- Grips a car wheel's rim on a tyre changer's table, from outside or from inside.
- Datum: the jaw bolt's axis at the top of the carrier on which the jaw sits.
- Carrier: an M12 bolt comes up 12 mm at the datum. An 8 mm dowel, 28 mm toward the table's centre, stands up 6 mm.
- Travel: the datum moves from 129 to 255 mm from the table's centre.
- Rims: flanges 288 to 472 mm across when gripped from outside; 12 to 20 inch rims when gripped from inside.
- Clamping force: up to 3.85 kN per jaw, perhaps 2.1 kN after friction.
- The tyre's bead drags the rim round with up to 5 kN, shared by four jaws. The rim may be soapy.
- 4,000 a year.

Each jaw must resist 1.25 kN along the rim with perhaps only 2.1 kN of grip. A smooth face on a soapy rim would slip, so the jaw has to bite.

Both faces get two rows of teeth near the top, 40 mm above the carrier. Five upright notches per face cut the rows into points that bite along the rim as well as across it. The points stand about 14 mm from the bolt, which gives about 230 to 480 mm from outside and 290 to 540 mm from inside. The grip on a soaped rim still needs a test.

At this quantity I drop-forge the jaw in C45, with draft on its sides, and harden only the teeth by induction. The stem is about 18 mm thick and bends at about 60 MPa. The milled sole has an M12 thread 16 mm deep and an 8.1 mm dowel hole that stops the jaw turning. A long foot toward the centre covers the dowel.

The part in CadQuery (millimetres):

```python
"""Jaw."""

import cadquery as cq

PITCH = {12: 1.75}

JAW_PIN = -28
JAW_H = 40


def outline(points):
    """A sketch through corners (x, y) or (x, y, radius)."""
    corners = [p[:2] for p in points]
    sketch = cq.Sketch().polygon(corners + corners[:1])
    for x, y, r in [p for p in points if len(p) == 3]:
        sketch = sketch.vertices(cq.selectors.NearestToPointSelector((x, y, 0))).fillet(r).reset()
    return sketch


def slab(points, thick, taper):
    return cq.Workplane("XZ").placeSketch(outline(points)).extrude(thick, both=True, taper=taper)


def mirrored(half):
    return half + [(-x, *rest) for x, *rest in half[::-1] if x]


def drill(x, d, depth, tap=False):
    """A hole up from the base with the drill's point; a thread has three pitches of core hole beyond it."""
    core, deep = (round(d - PITCH[d], 1), depth + 3 * PITCH[d]) if tap else (d, depth)
    steps = [(d / 2, depth), (core / 2, depth)] if tap else []
    profile = [(0, 0), (d / 2, 0), *steps, (core / 2, deep), (0, deep + 0.3 * core)]
    return cq.Workplane("XZ", origin=(x, 0, 0)).polyline(profile).close().revolve(360, (0, 0), (0, 1))


def jaw_forging():
    teeth = mirrored([(9, 23), (15, 28, 1.5), (12, 32, 2), (15.5, JAW_H, 1.8)])  # two teeth on each gripping face
    body = [(-44, -3), (20, -3), (20, 7, 3), (10, 15, 6), (8, 30), (-8, 30), (-10, 17, 8), (-44, 6, 3)]
    return slab(body, 14, taper=5).union(slab(teeth, 19, taper=4))


# upright notches leave points that bite along the rim
notches = cq.Workplane("XY", origin=(0, 0, JAW_H)).rarray(32, 7.5, 2, 5).circle(3).extrude(-17)
below = cq.Workplane("XY", origin=(0, 0, -10)).box(120, 60, 10, centered=(True, True, False))

jaw = (
    jaw_forging()
    .cut(below)
    .cut(notches)
    .cut(drill(0, 12, 16, tap=True))
    .cut(drill(JAW_PIN, 8.1, 6.5))
)

result = jaw
```
